A piston with a 254 mm stroke runs in this 40 mm cylinder at up to 62 bar, in a ram that moves a boat's rudder. The end faces are 322.5 mm apart: at the rear a manifold enters with a 39.9 mm spigot, 8 mm long, and offers four M6 threads at ±20 mm in both directions from the axis; at the front a cap with the same spigot, and a 31 mm nose reaching 22 mm in, is held by four M6 screws at the same places, each reaching 14 mm into this part. Oil for the front chamber arrives only at the rear face, 27.5 mm to one side of the axis, inside a 12 mm seal, and must flow freely when the boat is steered by hand; the cap has the same seal opposite, with no port behind it; end loads reach 7,800 N in salt air, and 1,000 are made a year.

The front chamber's oil has to travel the barrel's whole length. An outside pipe would be exposed, so the section has a fifth lobe with an 8 mm way through it, wide enough for steering by hand.

An extrusion in 6061-T6 gives this lobe and the four screw lobes at once. The bore is then honed and hard anodised against wear. Between the lobes the wall is 4.4 mm.

At the rear, four cutaways leave a 14 mm flange and make room for the screws and their key. They leave 3 mm to the bore, where 62 bar gives 6.2 × 20 / 3 = 41 MPa. Four M6 screws share 7,800 N at 1,950 N each.

A 20 mm cutter, let in through the bore, makes a 4 mm wide slot from the oil way into the chamber. It lies 9 to 13 mm from the front face, beside the cap's nose, so the piston never covers it. Both mouths are coned for the spigots' O-rings.

The part in CadQuery (millimetres):

```python
"""Barrel."""

from math import radians, sqrt, tan
import cadquery as cq

BORE = 40
M6 = (6, 1)
CLEAR_M6 = 6.6
DRILL_POINT = 140
LEAD = 0.4
FRONT_X = 51
OIL_WAY_D = 8
CAP_X = 373.5
CAP_T = 17.5
BARREL_L = CAP_X - FRONT_X
LOBE_AT, LOBE_R, FLANK_R, OIL_LOBE_Y, OIL_LOBE_BLEND, OIL_WAY_Y = 20, 7, 70, -28, 10, -27.5
FLANGE_T, CUTAWAY_FLOOR, CUTAWAY_R, CUTAWAY_END, RUN_OUT_R = 14, 23, 19, 54, 55
BARREL_SCREW_L, CAP_SCREW_SINK = 25, 6.5
BARREL_SCREWS = [(a * LOBE_AT, b * LOBE_AT) for a in (1, -1) for b in (1, -1)]
BORE_LEAD = (0.8, 1.4)  # radial, long
FEED_SLOT_D, FEED_SLOT_Y, FEED_SLOT_AT, FEED_SLOT_W = 20, -16.8, 9, 4  # joins the oil way to the bore


def point_length(d):
    return d / 2 / tan(radians(DRILL_POINT / 2))


def turn(points):
    """Revolves an outline of (x, radius) points about the x axis."""
    return cq.Workplane("XY").polyline(points).close().revolve(360, (0, 0), (1, 0))


def tapped(thread, engaged):
    """A blind thread for a screw that goes `engaged` deep."""
    d, pitch = thread
    depth = round(engaged + 1.5 * pitch + 0.05, 1)
    under = round(depth + 1.5 * pitch + 0.3, 1)
    r, drill = d / 2, round(d - pitch, 1) / 2
    return turn([
        (0, 0), (0, r + LEAD), (-LEAD, r), (-depth, r),
        (-depth, drill), (-under, drill), (-under - point_length(2 * drill), 0),
    ])


def barrel_section():
    """Four screw lobes and the oil lobe, joined by hollow flanks, as (y, height)."""
    lobes = [cq.Vector(*p) for p in ((LOBE_AT, -LOBE_AT), (LOBE_AT, LOBE_AT), (-LOBE_AT, LOBE_AT), (OIL_LOBE_Y, 0), (-LOBE_AT, -LOBE_AT))]
    flanks = []
    for a, b, r in zip(lobes, lobes[1:] + lobes[:1], (FLANK_R, FLANK_R, OIL_LOBE_BLEND, OIL_LOBE_BLEND, FLANK_R)):
        out = (b - a).cross(cq.Vector(0, 0, 1)).normalized()
        centre = (a + b) * 0.5 + out * sqrt((r + LOBE_R) ** 2 - ((b - a).Length / 2) ** 2)
        flanks.append((a + (centre - a).normalized() * LOBE_R, centre - out * r, b + (centre - b).normalized() * LOBE_R))
    start = flanks[-1][2]
    section = cq.Workplane("YZ").moveTo(start.x, start.y)
    for lobe, flank in zip(lobes, flanks):
        section = section.threePointArc(lobe + lobe.normalized() * LOBE_R, flank[0])
        section = section.threePointArc(flank[1], flank[2])
    return section.close()


barrel = barrel_section().extrude(BARREL_L)

# room for a flange screw and its key
cutaway = (
    cq.Workplane("YZ", origin=(FLANGE_T, 0, 0))
    .moveTo(0, CUTAWAY_FLOOR + CUTAWAY_R)
    .circle(CUTAWAY_R)
    .extrude(CUTAWAY_END - FLANGE_T)
)
run_out = (
    cq.Workplane("YZ", origin=(CUTAWAY_END, 0, 0))
    .moveTo(0, CUTAWAY_FLOOR + CUTAWAY_R)
    .circle(CUTAWAY_R)
    .revolve(60, (0, CUTAWAY_FLOOR + RUN_OUT_R), (-1, CUTAWAY_FLOOR + RUN_OUT_R))
)
cutaway = cutaway.union(run_out)
for corner in (45, 135, 225, 315):
    barrel = barrel.cut(cutaway.rotate((0, 0, 0), (1, 0, 0), corner))

bore = turn([
    (0, 0), (0, BORE / 2 + BORE_LEAD[0]), (BORE_LEAD[1], BORE / 2),
    (BARREL_L - BORE_LEAD[1], BORE / 2), (BARREL_L, BORE / 2 + BORE_LEAD[0]), (BARREL_L, 0),
])
barrel = barrel.cut(bore)

oil_way = cq.Workplane("YZ").moveTo(OIL_WAY_Y, 0).circle(OIL_WAY_D / 2).extrude(BARREL_L)
feed_slot = (
    cq.Workplane("YZ", origin=(BARREL_L - FEED_SLOT_AT - FEED_SLOT_W, 0, 0))
    .moveTo(FEED_SLOT_Y, 0)
    .circle(FEED_SLOT_D / 2)
    .extrude(FEED_SLOT_W)
)
barrel = barrel.cut(oil_way).cut(feed_slot)

flange_screws = cq.Workplane("YZ").pushPoints(BARREL_SCREWS).circle(CLEAR_M6 / 2).extrude(FLANGE_T + 1)
barrel = barrel.cut(flange_screws)

cap_screw = tapped(M6, BARREL_SCREW_L - CAP_T + CAP_SCREW_SINK)
for y, z in BARREL_SCREWS:
    barrel = barrel.cut(cap_screw.translate((BARREL_L, y, z)))

result = barrel
```
